- This part holds the tune capacitor of an RF matching box, joins it to the coil and steadies the coil's support. It is live: up to 7 kV peak and 40 A rms at 13.56 MHz.
- Positions are from the capacitor's level axis, seen from the capacitor's side.
- Capacitor, in front: 73 mm across, 1.35 kg, with four M4 threads on a 30 mm square in its flat end. Its 6 mm shaft sticks out 20 mm to the rear and turns.
- Four insulating posts, behind: 12 mm across, M4 threads, on a 68 mm square.
- Coil lug, on the front face: a 6.6 mm hole, 32 mm left and 51 mm down, for an M6 screw with 18 mm washers.
- Coil support, an insulating bar 12 mm thick that butts on the front face: an M4 thread 10 mm right and 66 mm down.
- Earthed metal: 71 mm to the left and 64 mm above.
- Fan-blown, dry air.
- 300 pieces a year.

Capacitor, coil lug and support bar all meet the same front plane, so one flat plate can hold them and also be the conductor between capacitor and coil. That saves a strap and one bolted joint at 40 A. It is cut from 3 mm copper and silver-plated, because the current runs in the surface.

The main square is 84 mm, 8 mm beyond the posts' screw centres. It keeps 29 mm from the earthed metal on the left and 22 mm from that above. Its corners have an 8 mm radius, since sharp ones would concentrate the field at 7 kV. A 24 mm bore clears the shaft.

Two tabs, each 20 mm wide, hang from the lower edge. The left one reaches 61 mm below the axis and takes the coil's lug; its width just covers the 18 mm washers. The other reaches 76 mm down to the support bar. Each tab ends 10 mm below its hole.

The holes are plain clearance, 6.6 mm for the lug and 4.5 mm for the rest.

CAD program (build123d, mm):

```python
"""Tune mount, drawn lying flat: z is the capacitor's axis and points to the capacitor, y is up in the box, the rear face is at z = 0."""

from build123d import *

EAST = (1, 0, 0)
WEST = (-1, 0, 0)
AFT = (0, 1, 0)
FORE = (0, -1, 0)
UP = (0, 0, 1)
CUT = Mode.SUBTRACT
THIN = 1.5
PLATE_T = 5
WALL_Y = 415
CLEAR = {2: 2.4, 2.5: 2.9, 3: 3.4, 4: 4.5, 5: 5.5, 6: 6.6}
DRIVE_X, LOAD_Z, TUNE_Z = 76, 220, 422
LOAD_CAP = (73, 140)
CAP_PITCH = 30
POST_L = 75
POST_PITCH = 68
MOUNT, MOUNT_T, MOUNT_BORE, MOUNT_R, MOUNT_TAB = 84, 3, 24, 8, 20
CAP_Y = WALL_Y - POST_L - MOUNT_T
LOAD_Y = CAP_Y - LOAD_CAP[1]
TUBE_D = 10
COIL_R = 42
COIL_LEG = 54
LUG_END = 10
COMB_T = 12
COMB_SCREW_AT = 18
COIL_X = PLATE_T + POST_L + COMB_T / 2
COIL_Z = 327
LUG_X, LUG_REACH = COIL_X - COIL_R, COIL_LEG - LUG_END


def sites(way, points):
    """Places whose z axis points the given way."""
    return [Plane(p, (0, way[0], 0) if way[0] else EAST, way).location for p in points]


def site(way, *point):
    return sites(way, [point])[0]


def lift(places, by):
    return [p * Pos(0, 0, by) for p in places]


DRIVES = sites(FORE, [(DRIVE_X, WALL_Y, z) for z in (LOAD_Z, TUNE_Z)])
MOUNTS = lift(DRIVES, POST_L)
COMB = Plane((COIL_X, CAP_Y, COIL_Z + COIL_R + TUBE_D / 2), FORE, UP).location
COMB_END = [COMB * site(WEST, -MOUNT_T, 0, -COMB_SCREW_AT)]
COIL_LAPS = [site(FORE, LUG_X, LOAD_Y - THIN, COIL_Z - LUG_REACH), site(AFT, LUG_X, CAP_Y + MOUNT_T, COIL_Z + LUG_REACH)]


def at(frame, places):
    """Places of the product, seen from the piece that stands at frame."""
    return Locations(*[frame.inverse() * p for p in places])


def drill(frame, places, d, reach=6):
    with at(frame, places):
        Hole(d / 2, reach)


def disc(d, z0, z1, mode=Mode.ADD):
    with Locations((0, 0, (z0 + z1) / 2)):
        Cylinder(d / 2, abs(z1 - z0), mode=mode)


def block(size, z0, z1, centre=(0, 0), r=0, mode=Mode.ADD):
    with BuildSketch(Plane((*centre, z0), EAST, UP)) as outline:
        RectangleRounded(*size, r) if r else Rectangle(*size)
    extrude(outline.sketch, z1 - z0, UP, mode=mode)


def mount_plate():
    block((MOUNT, MOUNT), 0, MOUNT_T, r=MOUNT_R)
    disc(MOUNT_BORE, 0, MOUNT_T, CUT)
    for pitch in (POST_PITCH, CAP_PITCH):
        with GridLocations(pitch, pitch, 2, 2):
            Hole(CLEAR[4] / 2)


with BuildPart() as plate:
    for lap, size in ((COIL_LAPS[1], 6), (COMB_END[0], 4)):
        x, y, _ = (MOUNTS[1].inverse() * lap).position
        block((MOUNT_TAB, 3 * MOUNT_TAB), 0, MOUNT_T, (x, y + MOUNT_TAB), MOUNT_R)
        drill(MOUNTS[1], [lap], CLEAR[size])
    mount_plate()

result = plate.part
```
